Please design the motor gear for the robot's tool axis. It drives a straight-toothed wheel of 90 teeth, module 2, pressure angle 20°, with its axis 120 mm from the motor's. The wheel's teeth are 18 mm wide and lie from 36 to 54 mm from the motor's flange face.

The motor shaft is 22 mm across with a 6 × 6 mm key. It has a shoulder 5 mm from the flange face and ends at 55 mm, with an M10 thread in its end for a screw and a washer 38 mm across. The gear goes in together with the motor, through an opening of 72 mm.

Peak torque is 26 N m for seconds, reversing all day, with up to 4,500 rpm. It runs in oil and nobody will look at it for years. Quantity: 300 a year.

Centre distance and wheel settle the tooth count: 2 × 120/2 − 90 = 30. The tips are then 64 mm across and pass the 72 mm opening.

At peak the teeth carry 26/0.030 = 870 N. Over 18 mm of face that bends them with about 68 MPa. Wear under constant reversing matters more than strength, so the gear is 16MnCr5: turned, broached, hobbed, case-hardened and ground.

The teeth are 21 mm wide and reach from 35 to 56 mm, past the wheel on both sides, so small errors in height cost no contact. Each tooth is 0.15 mm thin at the pitch circle for backlash.

A hub of 35 mm carries on to the shaft's shoulder, which makes the gear 51 mm long. It stands 1 mm past the shaft's end, so the washer clamps the gear and not the shaft. The keyway reaches 13.8 mm from the centre and leaves 13.7 mm under the tooth roots, but only 3.7 in the hub.

The model, in CadQuery:

```python
"""Motor gear of the tool axis. z = 0 is its toothed end, 56 mm from the motor's flange face, and z points toward the motor."""

import math
import cadquery as cq

BACKLASH = 0.15
SHAFT_SHOULDER = 5  # from a motor's flange to what sits on its shaft

# motor
shaft, shaft_length = 22, 55
key = (6, 6, 3.5)
sleeve = 35

# stage
module, pinion, width = 2, 30, 18


def polar(r, angle):
    return r * math.cos(math.radians(angle)), r * math.sin(math.radians(angle))


def keyway_depth(bore, key):
    return bore / 2 + key[1] - key[2] + 0.3


def teeth(blank, module, count, height):
    """Cuts involute teeth of 20 degrees into a blank; a tooth lies on x."""
    pitch = module * count / 2
    base, root, tip = pitch * math.cos(math.radians(20)), pitch - 1.25 * module, pitch + module + 0.2

    def involute(r):
        a = math.acos(min(base / r, 1))
        return math.degrees(math.tan(a) - a)

    def half(r):
        return 90 / count + math.degrees(BACKLASH / 2 / pitch) - involute(pitch) + involute(r)

    radii = [base + (tip - base) * k / 4 for k in range(5)]
    lower = [polar(r, -half(r)) for r in radii]
    upper = [polar(r, half(r)) for r in reversed(radii)]
    gap = (
        cq.Workplane("XY")
        .moveTo(*polar(root, -half(root)))
        .lineTo(*lower[0])
        .spline(lower[1:], includeCurrent=True)
        .threePointArc((tip, 0), upper[0])
        .spline(upper[1:], includeCurrent=True)
        .lineTo(*polar(root, half(root)))
        .threePointArc((root, 0), polar(root, -half(root)))
        .close()
        .extrude(height)
        .val()
    )
    for k in range(count):
        angle = (k + 0.5) * 360 / count
        blank = blank.cut(cq.Workplane(obj=gap.rotate((0, 0, 0), (0, 0, 1), angle)))
    return blank


tip_diameter = module * (pinion + 2)
wide = width + 3
pinion_length = shaft_length - SHAFT_SHOULDER + 1

blank = (
    cq.Workplane("XY")
    .circle(tip_diameter / 2)
    .extrude(wide)
    .faces(">Z")
    .workplane()
    .circle(sleeve / 2)
    .extrude(pinion_length - wide)
    .faces(">Z")
    .workplane()
    .hole(shaft)
    .faces(">Z")
    .edges()
    .chamfer(0.5)
)

keyway = cq.Workplane("XY").box(keyway_depth(shaft, key), key[0], pinion_length, centered=(False, True, False))

result = teeth(blank, module, pinion, wide).cut(keyway)
```
